This part turns a servo's horn, through 300°. Heights are from the underside of the lower bearing, in mm.

- Bearings, 6 × 10 × 3, on its axis: the lower, 0 to 3, has its inner ring on a fixed boss; the upper, 11.9 to 14.9, has its outer ring in the case.
- Driver: 11 teeth, module 0.55, 20°, shift +0.15, from 2.3 to 8.4, 11.275 away; reduce 30:11. On the driver's axis a wheel of radius 7.7 turns from 8.4 to 11.5, another of 7.8 below −0.4.
- Sensor shaft, 3.5 across, flat 0.95 from centre, from 3 to 9.1; at mid-travel the flat faces away from the stop block. No lost motion.
- Fixed stop block: 2.4 wide, from radius 6.5 outward, top at 2.0, opposite mid-travel. Stop 9° past each end.
- Horn: standard 25-tooth, 5.9 spline, seated at 19.7; 3 mm self-tapping screw, reaching 6.6 in.
- Case wall at radius 8.75.

Stall is 0.65 N·m, side load 60 N at 22.7. 30,000 a year.

Wheel, journal and spline are one injection moulding in PA6-GF30, so no joint carries the 0.65 N·m. The wheel has 30 teeth on a 5.7 mm face. Tooth load is 0.65/0.00825 = 79 N, and roots are fully rounded. Its tip radius of 8.55 mm leaves 0.2 mm to the wall.

The lower bearing's inner ring is fixed, so its outer ring turns with the gear. It presses into a skirt under the wheel, on six crush ribs 0.1 mm tight. The 5.99 mm journal slides into the upper bearing, with 0.15 mm of end float so that closing the case never loads the balls.

Above the wheel the hub narrows to 3.3 mm radius, to pass the neighbouring wheel. Three short ribs in the D-shaped socket grip the sensor's shaft over its last 2 mm. A lug 2.4 mm wide, reaching to 7.3 mm, meets the block at 159° from mid-travel. The screw's pilot is 7.8 mm deep.

The model, in CadQuery:

```python
"""Output gear. Gear, journal and spline in one piece; z = 0 is the end of the skirt round the lower bearing."""

from math import acos, cos, hypot, pi, radians, sin, tan
import cadquery as cq

DRAFT = 0.5
SLOPE = tan(radians(DRAFT))
INSIDE_R = 0.4
LEAD_IN = 0.3
CRUSH_RIBS, CRUSH_RIB_R = 6, 0.3
CRUSH, SEAT_PLAY, SLIP = 0.1, 0.06, 0.01  # on the diameter: tight on the ribs, clear between them, clear in a sliding seat
HORN_PILOT_D = 2.4
PRESSURE_ANGLE = 20
FINE_TEETH, LONG_TEETH = (0.45, (1, 1.25), (1, 1.25)), (0.35, (1, 1.25), (1, 1.25))  # contact ratio 1.5
STOUT_TEETH = (0.15, (1.1, 1.05), (0.7, 1.35))  # contact ratio 1.3
MESHES = [(0.3, 12, 51, FINE_TEETH, 0.05), (0.3, 11, 52, LONG_TEETH, 0.04), (0.45, 9, 33, STOUT_TEETH, 0.045), (0.55, 11, 30, STOUT_TEETH, 0.055)]
DECK = 23.1
FLOAT = 0.2  # end float of the gears on each pin, shared among their thrust faces
WHEEL_GAP, CASE_GAP = 2 * FLOAT, 0.3  # from a wheel to the next one, and to what stands still
FIRST_FACE, SECOND_FACE, THIRD_FACE, OUTPUT_FACE = 1.1, 1.9, 3.1, 5.7
FIRST_Z = DECK + CASE_GAP
SECOND_Z = FIRST_Z + FIRST_FACE + WHEEL_GAP
THIRD_Z = SECOND_Z + SECOND_FACE + WHEEL_GAP
THIRD_WHEEL_Z = THIRD_Z + OUTPUT_FACE + WHEEL_GAP
THIRD_TOP = THIRD_WHEEL_Z + THIRD_FACE
BEARING_BORE, BEARING_D, BEARING_WIDTH = 6, 10, 3  # MR106ZZ
OUTER_RING_BORE = 8.6
BEARING_FLOAT = 0.15  # on the sliding seats, so that the case screws never load the balls
SHOULDER_D, SEAT_WALL = 6.6, 1.2
LOW_BEARING_Z, HIGH_BEARING_Z = SECOND_Z, THIRD_TOP + CASE_GAP + 0.1
SKIRT_Z = LOW_BEARING_Z + 0.4  # the output gear's gate lies on this face, 0.8 over the first wheel
SPLINE_TEETH, SPLINE_D, SPLINE_ROOT_D = 25, 5.9, 5.4  # standard 25T servo spline
SPLINE_TIP, SPLINE_LENGTH, SPLINE_CHAMFER = 44.6, 3.7, 0.5
OUTPUT_WEB, OUTPUT_RIM_R = 1.9, 5.9
LUG_WIDTH = 2.4
LUG_R = 7.3
POT_SHAFT_D, POT_FLAT, POT_SHAFT_TOP = 3.5, 0.95, 34
POT_RIB_Y, POT_GRIP = 0.9, 2  # short ribs in the D: no lost motion, yet the gear slides on with some 30 N


def level(z):
    return cq.Workplane("XY", origin=(0, 0, z))


def polar(radius, angle):
    return radius * cos(angle), radius * sin(angle)


def turned(*corners):
    """Round feature about Z, from the corners (radius, z) of its half section."""
    return cq.Workplane("XZ").polyline(corners).close().revolve(360, (0, 0, 0), (0, 1, 0))


def teeth(z, mesh, wheel, facing):
    """Involute outline of a mesh's pinion or wheel, with fully rounded roots. A pinion's tooth, or a wheel's gap, points at its mate."""
    module, small, large, (shift, *heights), backlash = mesh
    count, shift = (large, -shift) if wheel else (small, shift)
    addendum, dedendum = heights[wheel]
    pressure, step = radians(PRESSURE_ANGLE), 2 * pi / count
    pitch_r = module * count / 2
    base_r = pitch_r * cos(pressure)
    tip_r, root_r = pitch_r + module * (addendum + shift), pitch_r - module * (dedendum - shift)
    thickness = module * (pi / 2 + 2 * shift * tan(pressure)) - backlash / 2

    def roll(radius):
        return acos(min(base_r / radius, 1))

    def half_angle(radius):
        return thickness / (2 * pitch_r) + tan(pressure) - pressure - (tan(roll(radius)) - roll(radius))

    foot_r = root_r
    for _ in range(8):  # where the root's arc runs into the flank
        gap = step / 2 - half_angle(foot_r)
        lean = gap + roll(foot_r)
        foot_r = root_r / (cos(gap) - sin(gap) * (1 - sin(lean)) / cos(lean))
    arcs = 1 if wheel else 2
    low, high = tan(roll(foot_r)), tan(roll(tip_r))
    flank = [base_r * hypot(1, low + (high - low) * (k / (2 * arcs)) ** 0.75) for k in range(2 * arcs + 1)]
    first = radians(facing) + wheel / 2 * step
    outline = level(z).moveTo(*polar(flank[0], first - half_angle(flank[0])))
    for k in range(count):
        middle = first + k * step
        rising, falling = ([polar(r, middle + side * half_angle(r)) for r in flank] for side in (-1, 1))
        falling.reverse()
        for arc in range(arcs):
            outline = outline.threePointArc(*rising[2 * arc + 1:2 * arc + 3])
        outline = outline.threePointArc(polar(tip_r, middle), falling[0])
        for arc in range(arcs):
            outline = outline.threePointArc(*falling[2 * arc + 1:2 * arc + 3])
        outline = outline.threePointArc(polar(root_r, middle + step / 2), polar(flank[0], middle + step - half_angle(flank[0])))
    return outline.close()


def serration(z):
    """The spline's ridges and grooves, both rounded."""
    step = 2 * pi / SPLINE_TEETH
    crest, root = SPLINE_D / 2, SPLINE_ROOT_D / 2
    flank, ridge = root + 0.42 * (crest - root), 0.29
    outline = level(z).moveTo(*polar(flank, -ridge * step))
    for k in range(SPLINE_TEETH):
        outline = outline.threePointArc(polar(crest, k * step), polar(flank, (k + ridge) * step))
        outline = outline.threePointArc(polar(root, (k + 0.5) * step), polar(flank, (k + 1 - ridge) * step))
    return outline.close()


def flatted(bottom, top, play=0):
    """The potentiometer shaft's D, its sides leaning in toward the top."""
    r, flat, lean = POT_SHAFT_D / 2 + play, POT_FLAT + play, SLOPE * (top - bottom)
    side = (
        cq.Workplane("XZ")
        .polyline([(-POT_SHAFT_D, bottom), (flat, bottom), (flat - lean, top), (-POT_SHAFT_D, top)])
        .close()
        .extrude(POT_SHAFT_D, both=True)
    )
    return turned((0, bottom), (r, bottom), (r - lean, top), (0, top)).intersect(side)


def crush_ribs(body, places, mouth, floor):
    """Adds round ribs, which taper away toward a seat's mouth, to the body."""
    ramp = mouth + 0.5
    rib = turned((0, mouth), (CRUSH_RIB_R - CRUSH, mouth), (CRUSH_RIB_R, ramp), (CRUSH_RIB_R, floor), (0, floor))
    for x, y in places:
        body = body.union(rib.translate((x, y, 0)))
    return body


seat, wheel, bearing, tip = (z - SKIRT_Z for z in (LOW_BEARING_Z + BEARING_WIDTH, THIRD_Z, HIGH_BEARING_Z, SPLINE_TIP))
spline, wheel_top, shoulder = tip - SPLINE_LENGTH, wheel + OUTPUT_FACE, bearing - BEARING_FLOAT
hollow = seat + CASE_GAP
web, skirt, journal = hollow + OUTPUT_WEB, BEARING_D / 2 + SEAT_WALL, (BEARING_BORE - SLIP) / 2

gear = teeth(wheel, MESHES[3], True, 0).extrude(OUTPUT_FACE)
lug = level(wheel).center(LUG_R / 2, 0).rect(LUG_R, LUG_WIDTH).extrude(-wheel, taper=DRAFT)
gear = gear.union(turned((0, 0), (skirt - SLOPE * wheel, 0), (skirt, wheel), (0, wheel)).union(lug))

hub = SHOULDER_D / 2 + 0.05
groove = (
    cq.Sketch()
    .polygon([(hub, wheel_top), (hub + 0.1, web), (OUTPUT_RIM_R - 0.1, web), (OUTPUT_RIM_R, wheel_top), (hub, wheel_top)])
    .vertices("<Y")
    .fillet(INSIDE_R)
    .reset()
)
gear = gear.cut(cq.Workplane("XZ").placeSketch(groove).revolve(360, (0, 0, 0), (0, 1, 0)))
gear = gear.union(turned((0, wheel_top), (hub, wheel_top), (SHOULDER_D / 2, shoulder), (journal, shoulder), (journal, spline), (0, spline)))
gear = gear.union(serration(spline).extrude(SPLINE_LENGTH))
nose = SPLINE_D / 2 - SPLINE_CHAMFER
gear = gear.cut(turned((nose, tip), (nose + 2 * SPLINE_CHAMFER, tip - 2 * SPLINE_CHAMFER), (nose + 2 * SPLINE_CHAMFER, tip)))

# Seat of the lower bearing, whose shoulder bears on the outer ring only, and the D that turns the potentiometer without lost motion
seat_r = (BEARING_D + SEAT_PLAY) / 2
gear = gear.cut(turned((0, 0), (seat_r + LEAD_IN, 0), (seat_r, LEAD_IN), (seat_r, seat), (0, seat)))
radius = BEARING_D / 2 + CRUSH_RIB_R - CRUSH / 2
gear = crush_ribs(gear, [polar(radius, 2 * pi * k / CRUSH_RIBS) for k in range(CRUSH_RIBS)], LEAD_IN, seat)
gear = gear.cut(level(0).circle(OUTER_RING_BORE / 2).extrude(hollow))
floor, rib = POT_SHAFT_TOP + 0.5 - SKIRT_Z, CRUSH_RIB_R - CRUSH / 2
gear = gear.cut(flatted(hollow, floor, SEAT_PLAY))
gear = crush_ribs(gear, [(POT_FLAT + rib, POT_RIB_Y), (POT_FLAT + rib, -POT_RIB_Y), (-POT_SHAFT_D / 2 - rib, 0)], POT_SHAFT_TOP - POT_GRIP - SKIRT_Z, floor)
pilot_r = (HORN_PILOT_D - 0.15) / 2
gear = gear.cut(turned((0, bearing), (pilot_r, bearing), (pilot_r + SLOPE * (tip - bearing), tip), (0, tip)))

result = gear
```
